On the cold side of a fridge's glass door, a frame holds the double glazing, shuts in the door's foam and carries the gasket; this part is its top or bottom side, 4,000 a year. Measured outward from the edge of the 515 wide window and back from the door's face, the inner pane's rear surface is 26 back and extends 20 out, the door's steel end is 83 out and stops 70 back, and the cabinet is 83 back, of which the squeezed gasket needs the last 11. The gasket pushes in 62.5 out, with a neck 3 wide and 2 long and a barb 4.4 wide and 5 deep, and pulls with an estimated 32 N per metre as the door opens; the upright sides meet this one at 45 degrees, and it sees +2 °C inside against a room at 32 °C, and 70% ethanol, and we cannot mould pieces longer than half a metre.

The frame links the cold room to the door's warm steel, so it has to be a poor conductor. At 681 over its outer edge it is also too long for us to mould. A PVC extrusion answers both, cut to 45 degrees at each end so that four lengths close into a frame.

All walls are about 2 thick, which lets the profile cool straight. A foot 14 wide lies on the inner pane for gluing. From there the wall runs back to 40 and then slants outward, 30 over a depth of 32, so it does not block a slanting view of the stock. The rear skin, 70 to 72 back, covers the end of the door's steel and leaves the gasket its 11.

The gasket's groove has a throat 3 wide and a chamber 5 wide and 6 deep behind it. The 4.4 barb snaps through and catches, against a pull of only 0.64 m x 32 = 20 N on this side.

The model, in FreeCAD:

```python
"""Door frame head."""

import FreeCAD as App
import Part
from FreeCAD import Vector

DOOR_T = 70
WINDOW_W = 515
GASKET_OUT = 62.5


def about_gasket(side):
    """An outline from its two sides, about the gasket's line on the door's back; they are mirror images."""
    return [(GASKET_OUT - u, DOOR_T + v) for u, v in side] + [(GASKET_OUT + u, DOOR_T + v) for u, v in side[::-1]]


FRAME_SECTION = [(0, 26), (14, 26), (14, 28), (2, 28), (2, 39.2), (31, 70), *about_gasket([(4.5, 0), (4.5, -8)]), (83, 70), (83, 72),
                 *about_gasket([(1.5, 2), (1.5, 0), (2.5, 0), (2.5, -6)])[::-1], (30, 72), (0, 40)]


def prism(points, direction):
    return Part.Face(Part.makePolygon(points + points[:1])).extrude(direction)


def strip(section, length):
    """One side of a frame, mitred at both ends; length is that of the opening's edge."""
    bar = prism([Vector(-length, u, -v) for u, v in section], Vector(2 * length, 0, 0))

    # the 45 degree mitres, as a trapezoid that stands clear of the section on its other sides
    low = min(u for u, v in section) - 1
    high = max(u for u, v in section) + 1
    bottom = -max(v for u, v in section) - 1
    top = -min(v for u, v in section) + 1
    mitre = prism([Vector(-length / 2 - low, low, bottom), Vector(length / 2 + low, low, bottom),
                   Vector(length / 2 + high, high, bottom), Vector(-length / 2 - high, high, bottom)],
                  Vector(0, 0, top - bottom))
    return bar.common(mitre)


frame_head = strip(FRAME_SECTION, WINDOW_W)

result = frame_head
Part.show(result)
```
